- Insulates one side of a field coil from the steel pole it is wound on, in a four-pole alternator rotor. Each rotor has eight pole sides; we need 2,400 pieces a year.
- Radii are from the shaft's axis, widths from the pole's side face.
- Steel: the yoke's flat lies at radius 72 mm and is 12.4 mm wide; the shoe's underside lies at 118 mm and is 35 mm wide. Pole and end plates together are 388 mm long.
- Coil: 115 turns of 3.15 mm enamelled wire. It reaches out about 39 mm under the shoe and 9 mm at the yoke, and runs straight for 6 mm past each end of the pole before it turns.
- About 75 V across the field (estimate); varistors rated 275 V clip surges.
- Up to 180 °C, varnish impregnation, and 1,800 rev/min at overspeed, which throws the coil against the shoe.

At 180 °C, under pressure and soaked in varnish, I want aramid paper. For 2,400 a year a steel-rule die cuts the blank from the roll, and two hot folds over a form make it a channel.

The 46 mm web covers the pole's side. The head, 44 mm wide, lies under the shoe and stands about 5 mm past the coil, so no wire faces bare steel at the edge. The foot needs only 13 mm, because the coil tapers toward the yoke.

The wrap is 400 mm long. That leaves a 6 mm cuff beyond each end plate and backs the coil's whole straight run.

At overspeed each millimetre of coil side, 0.0080 kg, presses outward with 0.0080 x 0.099 x 188.5² = 28 N. On 34.5 mm of shoe that is 0.8 MPa. The 0.5 mm paper has to survive this and the winding itself; the voltage is the lesser demand.

Both ends are alike, so one piece fits either side of a pole.

The model, in FreeCAD:

```python
"""Pole wrap. Aramid paper between a coil's side and the yoke, the pole and its shoe; its cuffs stand out past the damper plates."""

import FreeCAD as App
import Part
from FreeCAD import Vector

STACK_L = 380
YOKE_R = 72
SHOE_R = 118
WRAP_T = 0.5
WRAP_FOOT = 13
WRAP_HEAD = 44
WRAP_CUFF = 6
DAMPER_PLATE_T = 4
POLE_L = STACK_L + 2 * DAMPER_PLATE_T
WRAP_L = POLE_L + 2 * WRAP_CUFF


def rounded_block(y, bottom, top, r):
    """A block as long as the wrap, from y outwards, with its two long edges at y rounded."""
    block = Part.makeBox(WRAP_L, WRAP_HEAD, top - bottom, Vector(-WRAP_L / 2, y, bottom))
    edges = [e for e in block.Edges
             if abs(e.CenterOfMass.x) < 1e-6 and abs(e.CenterOfMass.y - y) < 1e-6]
    return block.makeFillet(r, edges)


# The inside radius of the bends equals the paper's thickness
outer = rounded_block(0, YOKE_R, SHOE_R, 2 * WRAP_T)
inner = rounded_block(WRAP_T, YOKE_R + WRAP_T, SHOE_R - WRAP_T, WRAP_T)
wrap = outer.cut(inner)

# The foot on the yoke is shorter than the head under the shoe
beyond_foot = Part.makeBox(WRAP_L, WRAP_HEAD, 2 * WRAP_T, Vector(-WRAP_L / 2, WRAP_FOOT, YOKE_R))
result = wrap.cut(beyond_foot).removeSplitter()
Part.show(result)
```
